Guests see this piece first: the outer skin of the upper compartment's sliding door. It covers the end of a cabinet 420 mm wide with 70 mm corner radii, from 563 to 944 mm above the floor, and must lie flush with its neighbours. It wraps both corners as far as the side panels, which end 70 mm from the cabinet's end face.

Behind it, a rolled aluminium band carries the door on its rails. The band's outer face lies 8 mm inside the cabinet's surface, with six 3.4 mm holes at x ±122, at 28, 190.5 and 353 mm above the door's lower edge. The door slides down 283 mm. It passes a second door whose face is 15 mm inside the surface, and at the top a roof plate whose edge is 14 mm inside. The drive and the door's weight can press with 107 N against whatever blocks an edge. 2,000 a year.

The aluminium band does the guiding, so the skin only has to look right and pass an edge load of 107 N to six screws: about 18 N each if the edge is blocked at its middle, and about 40 N on the nearest if it is blocked at a corner. Across a boss 5 mm tall and 6 mm thick with a 2.4 mm hole, 40 N makes a bending stress of 10 MPa; ABS yields at about 40. It is injection moulded in ABS, 3 mm thick, and painted.

It wraps 69 mm back from the end face, 1 mm short of where the corner becomes the straight side. The surface still leans about 0.8 degrees there, so the mould opens straight without slides, and a 1 mm seam is left to the side panels.

A lip along top and bottom stiffens the edges and hides the band. It reaches 12 mm in from the surface, which clears the second door by 3 mm and the roof plate by 2. The lips' inside corners have a 1.5 mm radius.

Six bosses, 5 mm tall, bridge the gap from the wall to the band and take 2.9 mm tapping screws from behind, so no fixing shows.

The part in CadQuery (millimetres):

```python
"""Upper door.

Origin at the middle of the cabinet's plan, level with the door's lower edge; the end face looks toward -y, at y = -245.
"""

import math
import cadquery as cq

WIDTH = 420
LENGTH = 490
CORNER = 70
END = LENGTH / 2
WALL = 3
DRAFT = 0.6
ROOT_R = WALL / 2
SLOPE = math.tan(math.radians(DRAFT))
WRAP_Y = END - CORNER + 1  # the door ends here, this far from the cabinet's middle
SKIN_TOP = 944
UPPER_DOOR_Z = 563
FRAME_INSET = 8
DOOR_SCREW_X = 122
DOOR_H = SKIN_TOP - UPPER_DOOR_Z
DOOR_LIP = 12
BOTH = (-1, 1)


def pegs(seats, d, length, flare):
    """A cone from each seat along the workplane's normal; flare widens it by that angle."""
    far = d / 2 + length * math.tan(math.radians(flare))
    cone = cq.Solid.makeCone(d / 2, far, length)
    return seats.eachpoint(lambda loc: cone.moved(loc), True)


def bosses(body, seats, length, screw):
    """Screw bosses from their seats to a wall that lies length further along the normal."""
    body = body.union(pegs(seats, round(2.2 * screw), length + 1, DRAFT))
    return body.cut(pegs(seats, round(0.82 * screw + length * SLOPE, 1), length + 1.5, -DRAFT))


def plan(inset, z, high):
    """The cabinet's outline from above, extruded."""
    return (
        cq.Workplane("XY", origin=(0, 0, z))
        .rect(WIDTH - 2 * inset, LENGTH - 2 * inset)
        .extrude(high)
        .edges("|Z")
        .fillet(CORNER - inset)
    )


def wrap_body(inset, z0, z1):
    """The cabinet's end with its two corners; top and bottom lean by the draft"""
    lean = CORNER * SLOPE
    side = [(-WRAP_Y, z0), (-WRAP_Y, z1), (-WRAP_Y - CORNER, z1 - lean), (-WRAP_Y - CORNER, z0 + lean)]
    end = cq.Workplane("YZ").polyline(side).close().extrude(WIDTH, both=True)
    return plan(inset, z0 - 1, z1 - z0 + 2).intersect(end)


def door_screws(high):
    return [(s * DOOR_SCREW_X, z) for s in BOTH for z in (28, high / 2, high - 28)]


def make_upper_door():
    """A door that wraps both corners, with a lip along its top and bottom."""
    hollow = (
        wrap_body(WALL, WALL, DOOR_H - WALL)
        .faces("<Z or >Z")
        .edges("not >Y")
        .fillet(ROOT_R)
    )
    body = (
        wrap_body(0, 0, DOOR_H)
        .cut(hollow)
        .cut(plan(DOOR_LIP, -1, DOOR_H + 2))
    )
    seats = cq.Workplane("XZ", origin=(0, FRAME_INSET - END, 0)).pushPoints(door_screws(DOOR_H))
    return bosses(body, seats, FRAME_INSET - WALL, 2.9)


result = make_upper_door()
```
